Please design the shaft of a drone's direct-drive motor. The rotor bell turns round the stator and carries the propeller hub on its top, screwed straight to it, so drive torque doesn't pass through this part.

Datum: the bell's top face, going down.

- 0 to 4 mm: the aluminium bell's hub
- 4 to 7 mm: a spacer
- 7 to 13 mm: bearing, 8 × 19 × 6
- 13 to 21.8 mm: a spacer
- 21.8 to 27.8 mm: a second, equal bearing
- below: a washer, 11 mm across and 1 mm thick, under an M4 × 8 screw

The propeller hub above has a centring recess 9.6 mm across and 1.7 mm deep. Thrust pulls the bell upward with up to 82 N at 6,900 rpm. Rain can reach the motor. Four a drone, 400 a year.

The shaft has to centre the bell, run true in two bearings and keep 82 N from pulling the rotor off. I turn it from 420 stainless, which resists rain and can be hardened, and grind the seats.

It is 8 mm in diameter and 29 mm long. Over the top 4 mm it is 0.03 mm larger, a press fit in the bell. A head 9.5 mm across and 1.5 mm high rests on the bell and fits the propeller hub's recess, so one piece centres both.

The lower end stops 0.3 mm inside the second bearing. The washer therefore presses on the bearing's inner ring and not on the shaft, and the screw clamps bell, spacers and inner rings into one stack against the head.

The M4 thread is 8.5 mm deep; the screw uses 6.7 mm of it. Thrust alone puts 82 N / 8.8 mm² = 9 MPa in the screw.

CAD program (build123d, mm):

```python
"""Rotor shaft. z runs up its axis; the bell's top face, the brief's datum, lies at z = 32."""

import math
from build123d import *

SHAFT_D, SHAFT_HEAD_D, SHAFT_HEAD_H, SHAFT_THREAD = 8, 9.5, 1.5, 8.5
BEARING_Z = (4.2, 19)
BELL_TOP = 32
BELL_CEILING = 28
UP = (0, 0, 1)
ON = (Align.CENTER, Align.CENTER, Align.MIN)
CUT = Mode.SUBTRACT
TAP_PITCH = {2: 0.4, 2.5: 0.45, 3: 0.5, 4: 0.7, 5: 0.8}


def sin(a):
    return math.sin(math.radians(a))


def tan(a):
    return math.tan(math.radians(a))


def outline(corners, plane=Plane.XY):
    """A face from corners (x, y) or (x, y, radius)."""
    edges, runs = [], []
    for before, here, after in zip(corners[-1:] + corners[:-1], corners, corners[1:] + corners[:1]):
        p, r = Vector(*here[:2]), here[2] if len(here) > 2 else 0
        a, b = (Vector(*before[:2]) - p).normalized(), (Vector(*after[:2]) - p).normalized()
        half = a.get_angle(b) / 2
        runs.append((p + a * (r / tan(half)), p + (a + b).normalized() * (r / sin(half) - r), p + b * (r / tan(half))) if r else (p, None, p))
    for (start, middle, end), following in zip(runs, runs[1:] + runs[:1]):
        if middle is not None:
            edges.append(Edge.make_three_point_arc(start, middle, end))
        if (following[0] - end).length > 1e-6:
            edges.append(Edge.make_line(end, following[0]))
    return plane * Face(Wire(edges))


def seat(at, up):
    return Plane(origin=at, z_dir=up).location


def posts(points, along, d, length, mode=Mode.ADD):
    with Locations(*(seat(p, along) for p in points)):
        Cylinder(d / 2, length, align=ON, mode=mode)


def holes(points, along, d, depth):
    posts(points, along, d, depth, CUT)


def tapped(points, along, d, depth):
    """Blind threads, drilled three pitches deeper."""
    core, floor = d - TAP_PITCH[d], depth + 3 * TAP_PITCH[d]
    holes(points, along, d, depth)
    holes(points, along, core, floor)
    with Locations(*(seat(Vector(p) + Vector(along) * floor, along) for p in points)):
        Cone(core / 2, 0, core / 2 / tan(59), align=ON, mode=CUT)


def spin(profile, mode=Mode.ADD):
    """Revolves a profile of (radius, z) about z."""
    revolve(outline(profile, Plane.XZ), Axis.Z, mode=mode)


SHAFT_END, PRESS = BEARING_Z[0] + 0.3, 0.03
SHAFT_PROFILE = [(0, SHAFT_END), (SHAFT_D / 2 - 0.4, SHAFT_END), (SHAFT_D / 2, SHAFT_END + 0.4), (SHAFT_D / 2, BELL_CEILING), ((SHAFT_D + PRESS) / 2, BELL_CEILING), ((SHAFT_D + PRESS) / 2, BELL_TOP),
                 (SHAFT_HEAD_D / 2, BELL_TOP), (SHAFT_HEAD_D / 2, BELL_TOP + SHAFT_HEAD_H - 0.3), (SHAFT_HEAD_D / 2 - 0.3, BELL_TOP + SHAFT_HEAD_H), (0, BELL_TOP + SHAFT_HEAD_H)]

with BuildPart() as shaft:
    spin(SHAFT_PROFILE)
    tapped([(0, 0, SHAFT_END)], UP, 4, SHAFT_THREAD)

result = shaft.part
```
